- Job: carries four suction-cup posts and a vacuum ejector on a robot wrist, and shares one vacuum feed among the posts.
- Datum: centre of the wrist face, Z toward the work.
- Wrist: ISO 9409-1-50-4-M6, with the 6 mm pin at the top. Screw heads bear at Z 9.5 on steel sleeves: shank 9.56 x 8.45, head 11 x 1.
- Posts: at X and Y ±77.5, shoulders at Z 28. Shank is 9.94 x 20, hexagon 12 across flats. Set by hand 0 to 10 mm outward and turned 30° each way, then locked.
- Ejector: flat underside at Z 16, two M3 screws at X ±12, Y 0.5, reaching 6 mm past it.
- Air: down to -88 kPa. One M5 elbow feeds from below; four M5 elbows at the rear lead to the posts. An M5 plug closes the port at the top.
- Inserts, knurled and melted in: six M5 x 5, 6 mm outside, in the air ports; two M3 x 6, 4 mm outside, for the ejector's screws.
- Load: 140 N on any post toward the wrist.
- Mass: 200 g at most.
- Indoors, 10 to 40 °C. 500 a year, no budget for moulds.

Air channels, post sockets and plate in one piece, without a mould, point to powder-printed PA12. The plate is an 8 mm thick X. A rib on each arm rises to 9.7 mm at the boss, where the plate narrows to 20 mm. With 140 N on a post, the worst section, 62 mm from the centre, sees 140 x 47.6 / 290 = 23 MPa, about half the material's strength.

A 4 x 7 mm ring channel passes outside the wrist screws and feeds four rear ports. A second edge port, opposite the feed, lets the powder be blown out. Lacquer seals the pores.

Each boss is slit along and across the post, so its outer half closes as a collar under one M3 screw. The ears are 4 mm thick, and the nut sits in a pocket that stops it turning. Post and sleeve bores are reamed to fit. The sleeve seats are spot-faced, because a printed surface is too coarse for a 0.05 mm nip.

The model, in build123d:

```python
"""Frame. Origin in the middle of the plate's front face, Y up, Z toward the work; the wrist face, the brief's datum, lies at Z -16 here."""

import math
from build123d import *

UP = (Align.CENTER, Align.CENTER, Align.MIN)
DOWN = (Align.CENTER, Align.CENTER, Align.MAX)
M3, M3_CLEAR, M3_COUNTERBORE = 3, 3.4, 6.2
M5 = 5
M6_COUNTERBORE = 11.5
NUT_AF = 5.5
INSERT_WALL = 0.5
SCREW_INSERT_HOLE = 8
PRINT_PLAY = 0.3
DRILL_POINT = 118
LEAD_IN = 0.4
CUP_PITCH = 155
WAIST = 97
PLATE_T, PLATE_EDGE_R = 8, 2
BOSS_D, BOSS_H, BOSS_EDGE_R, BOSS_ROOT_R = 23, 13, 1.5, 1.2
POST_RECESS_D, POST_RECESS_DEPTH = 14.5, 1
ARM_ANGLES = (45, 135, 225, 315)
ARM_R = CUP_PITCH / math.sqrt(2)
RIB_W, RIB_FLANK, RIB_SINK = 7.5, 9, 0.05
RIB_TOE, RIB_HEEL = (52, 0.25, 0.15, 0.15), (102, 10.5, 2.5, 1.3)  # distance from the middle, height, radius at the root, radius at the crest
CROSS_SLIT_Z, SLIT_W, CROSS_SLIT_BACK = 1.5, 1, 1
CLAMP_OFFSET, CLAMP_Z = 8, 7.5
CLAMP_SEAT = 4.5
NUT_POCKET_AF = NUT_AF + 0.1
CLAMP_HANDS = (1, -1, 1, -1)  # screw heads face up and down, clear of the tubes
BOLT_CIRCLE, FLANGE_D, FLANGE_RECESS_D, PILOT_H, PILOT_RECESS = 50, 63, 31.5, 3, (24, 7)
PILOT_D = FLANGE_RECESS_D - PRINT_PLAY
HUB_T, HUB_FOOT_D, HUB_TOP_D, HUB_STEP = 16, 84, 77, 2
MOUNT_SEAT = 6.5
SLEEVE_D = 9.5
SLEEVE_HEAD_T = 1
DOWEL_DEPTH = 9
DOWEL_HOLE_D = 5.95
RING_R, RING_W, RING_H, RING_Z, RING_CORNER_R = 35, 4, 7, -7, 1.5
CHANNEL_D, SPUR_Z = 4, -5
BRANCH_PORT_R, BRANCH_SEAT_Z, BRANCH_PORT_DEPTH, PORT_BOSS_D = 48, -12, 9.5, 12
EDGE_PORT_Y, EDGE_PORT_Z, EDGE_PORT_DEPTH = 49, -8, 7
POST_D = 10
POST_SEAT_Z = BOSS_H - POST_RECESS_DEPTH
EJECTOR_DROP = 6.5
EJECTOR_SCREW_PITCH = 24
EJECTOR_SCREW_Y = 7


def tan(degrees):
    return math.tan(math.radians(degrees))


def cone_depth(wide, narrow=0, angle=DRILL_POINT):
    """Length of a drill's cone between two diameters."""
    return (wide - narrow) / 2 / tan(angle / 2)


def half_section(*points):
    """The section of a round piece from (diameter, z) pairs, to revolve about Z."""
    with BuildSketch(Plane.XZ) as section:
        Polygon(*[(d / 2, z) for d, z in points], align=None)
    return section.sketch


def rib_section(x, height, root_r, crest_r):
    """A rib's section with its rounded crest, and the blends at its root, whose foot lies in the plate."""
    half, lean = RIB_W / 2, height * tan(RIB_FLANK)
    foot = half + 1.5 * root_r
    side = [(foot, -1), (foot, -RIB_SINK), (half, -RIB_SINK), (half - lean, height)]
    with BuildSketch(Plane.YZ.offset(x)) as section:
        Polygon(*side, *[(-y, z) for y, z in reversed(side)], align=None)
        fillet(section.vertices().filter_by(lambda v: abs(abs(v.X) - half) < 0.001), root_r)
        fillet(section.vertices().group_by(Axis.Y)[-1], crest_r)
    return section.sketch


def make_rib():
    """One arm's rib along +X: a wedge with sloping flanks that climbs to the boss."""
    sections = [rib_section(*RIB_TOE), rib_section(*RIB_HEEL)]
    with BuildPart() as rib:
        loft(sections, ruled=True)
    return rib.part


def at_boss_root(edge):
    """An edge where plate or rib meets a tip boss."""
    middle = edge @ 0.5
    off_axis = math.hypot(abs(middle.X) - CUP_PITCH / 2, abs(middle.Y) - CUP_PITCH / 2)
    return abs(off_axis - BOSS_D / 2) < 0.01 and 0.01 - PLATE_EDGE_R < middle.Z < RIB_HEEL[1] and math.hypot(middle.X, middle.Y) < ARM_R - 2


def make_clamp_cuts():
    """What a clamp's screw and nut take out of the boss: the screw's hole and counterbore, and the nut's pocket. Origin at the screw's height."""
    with BuildPart() as cuts:
        with Locations(Plane((CLAMP_OFFSET, 0, 0), x_dir=(1, 0, 0), z_dir=(0, 1, 0))):
            Cylinder(M3_CLEAR / 2, BOSS_D)
            with Locations((0, 0, CLAMP_SEAT)):
                Cylinder(M3_COUNTERBORE / 2, BOSS_D / 2, align=UP)
        with BuildSketch(Plane((CLAMP_OFFSET, -CLAMP_SEAT, 0), x_dir=(1, 0, 0), z_dir=(0, -1, 0))):  # the nut's flats lie on the two thick walls
            RegularPolygon(NUT_POCKET_AF / 2, 6, major_radius=False)
            Rectangle(BOSS_D / 2, NUT_POCKET_AF, align=(Align.MIN, Align.CENTER))
        extrude(amount=BOSS_D / 2)
    return cuts.part


def facing(origin, z_dir, x_dir=None):
    return Plane(origin, x_dir=x_dir, z_dir=z_dir).location


TIPS = [Rot(0, 0, angle) * Pos(ARM_R, 0) for angle in ARM_ANGLES]
CLAMPS = [tip * facing((0, 0, CLAMP_Z), (0, 0, hand), (1, 0, 0)) for tip, hand in zip(TIPS, CLAMP_HANDS)]

half, boss_r = CUP_PITCH / 2, BOSS_D / 2
drop = half - WAIST / 2
scallop_r = (half**2 + drop**2 - boss_r**2) / (2 * (boss_r + drop))  # touches both bosses
boss_centre, scallop_centre = Vector(half, half), Vector(0, WAIST / 2 + scallop_r)
touch = boss_centre + (scallop_centre - boss_centre).normalized() * boss_r
tip = boss_centre + boss_centre.normalized() * boss_r
port_d = M5 + 2 * INSERT_WALL
arms = lambda radius: PolarLocations(radius, len(ARM_ANGLES), ARM_ANGLES[0])
rib, clamp_cuts = make_rib(), make_clamp_cuts()
with BuildPart() as frame:
    # Plate and bosses
    with BuildSketch():
        with BuildLine():
            for quarter in range(4):
                turn = lambda x, y: Vector(x, y).rotate(Axis.Z, 90 * quarter)
                ThreePointArc(turn(touch.Y, touch.X), turn(tip.X, tip.Y), turn(touch.X, touch.Y))
                ThreePointArc(turn(touch.X, touch.Y), turn(0, WAIST / 2), turn(-touch.X, touch.Y))
        make_face()
    extrude(amount=-PLATE_T)
    fillet(frame.edges().filter_by(Plane.XY), PLATE_EDGE_R)
    with Locations((0, 0, -PLATE_T / 2)), arms(ARM_R):
        Cylinder(boss_r, BOSS_H + PLATE_T / 2, align=UP)
    fillet(frame.edges().group_by(Axis.Z)[-1], BOSS_EDGE_R)
    with arms(0):
        add(rib)
    fillet(frame.edges().filter_by(at_boss_root), BOSS_ROOT_R)

    # Hub with the wrist face, and the bosses of the six ports
    recess_d, recess_depth = PILOT_RECESS
    face, end = -HUB_T, -HUB_T - PILOT_H
    revolve(half_section(
        (0, -PLATE_T), (HUB_FOOT_D, -PLATE_T), (HUB_TOP_D, face + HUB_STEP), (FLANGE_D, face + HUB_STEP), (FLANGE_D, face),
        (PILOT_D, face), (PILOT_D, end + LEAD_IN), (PILOT_D - 2 * LEAD_IN, end), (recess_d, end),
        (recess_d, end + recess_depth), (0, end + recess_depth)), Axis.Z)
    with BuildSketch(Plane.XY.offset(-PLATE_T)):
        with arms((RING_R + BRANCH_PORT_R) / 2):
            SlotCenterToCenter(BRANCH_PORT_R - RING_R, PORT_BOSS_D)
    extrude(amount=BRANCH_SEAT_Z + PLATE_T)
    edge_ports = [Plane((0, side * EDGE_PORT_Y, EDGE_PORT_Z), z_dir=(0, side, 0)) for side in (1, -1)]
    with Locations(*edge_ports):
        Cylinder(PORT_BOSS_D / 2 - INSERT_WALL, EDGE_PORT_Y - RING_R, align=DOWN)

    # Manifold: a ring round the bolts, four spurs, a feed port below and a cleaning port above
    with BuildSketch(Plane.XZ):
        with Locations((RING_R, RING_Z)):
            RectangleRounded(RING_W, RING_H, RING_CORNER_R)
    revolve(axis=Axis.Z, mode=Mode.SUBTRACT)
    with Locations((0, 0, SPUR_Z)), arms((RING_R + BRANCH_PORT_R) / 2):
        Cylinder(CHANNEL_D / 2, BRANCH_PORT_R - RING_R, rotation=(0, 90, 0), mode=Mode.SUBTRACT)
    with Locations((0, 0, BRANCH_SEAT_Z)), arms(BRANCH_PORT_R):
        Cylinder(port_d / 2, BRANCH_PORT_DEPTH, align=UP, mode=Mode.SUBTRACT)
    with Locations(*edge_ports):
        Hole(CHANNEL_D / 2, EDGE_PORT_Y - RING_R)
        Hole(port_d / 2, EDGE_PORT_DEPTH)

    # Wrist screws, dowel, ejector inserts
    with arms(BOLT_CIRCLE / 2):
        CounterBoreHole(SLEEVE_D / 2, M6_COUNTERBORE / 2, MOUNT_SEAT + SLEEVE_HEAD_T)
    with Locations((0, BOLT_CIRCLE / 2, -HUB_T)):
        Cylinder(DOWEL_HOLE_D / 2, DOWEL_DEPTH, align=UP, mode=Mode.SUBTRACT)
        with Locations((0, 0, DOWEL_DEPTH)):
            Cone(DOWEL_HOLE_D / 2, 0, cone_depth(DOWEL_HOLE_D), align=UP, mode=Mode.SUBTRACT)
    with Locations((0, EJECTOR_SCREW_Y - EJECTOR_DROP, 0)), GridLocations(EJECTOR_SCREW_PITCH, 0, 2, 1):
        Hole(M3 / 2 + INSERT_WALL, SCREW_INSERT_HOLE)

    # Post clamps
    with Locations((0, 0, BOSS_H)), arms(ARM_R):
        Hole(POST_RECESS_D / 2, POST_RECESS_DEPTH)
    with Locations((0, 0, POST_SEAT_Z)), arms(ARM_R):
        CounterSinkHole(POST_D / 2, POST_D / 2 + LEAD_IN, counter_sink_angle=90)
    with Locations((0, 0, CROSS_SLIT_Z)), arms(ARM_R - CROSS_SLIT_BACK):
        Box(BOSS_D, 2 * BOSS_D, SLIT_W, align=(Align.MIN, Align.CENTER, Align.CENTER), mode=Mode.SUBTRACT)
    with Locations((0, 0, CROSS_SLIT_Z)), arms(ARM_R):
        Box(BOSS_D, SLIT_W, BOSS_H, align=(Align.MIN, Align.CENTER, Align.MIN), mode=Mode.SUBTRACT)
    with Locations(*CLAMPS):
        add(clamp_cuts, mode=Mode.SUBTRACT)

result = frame.part
```
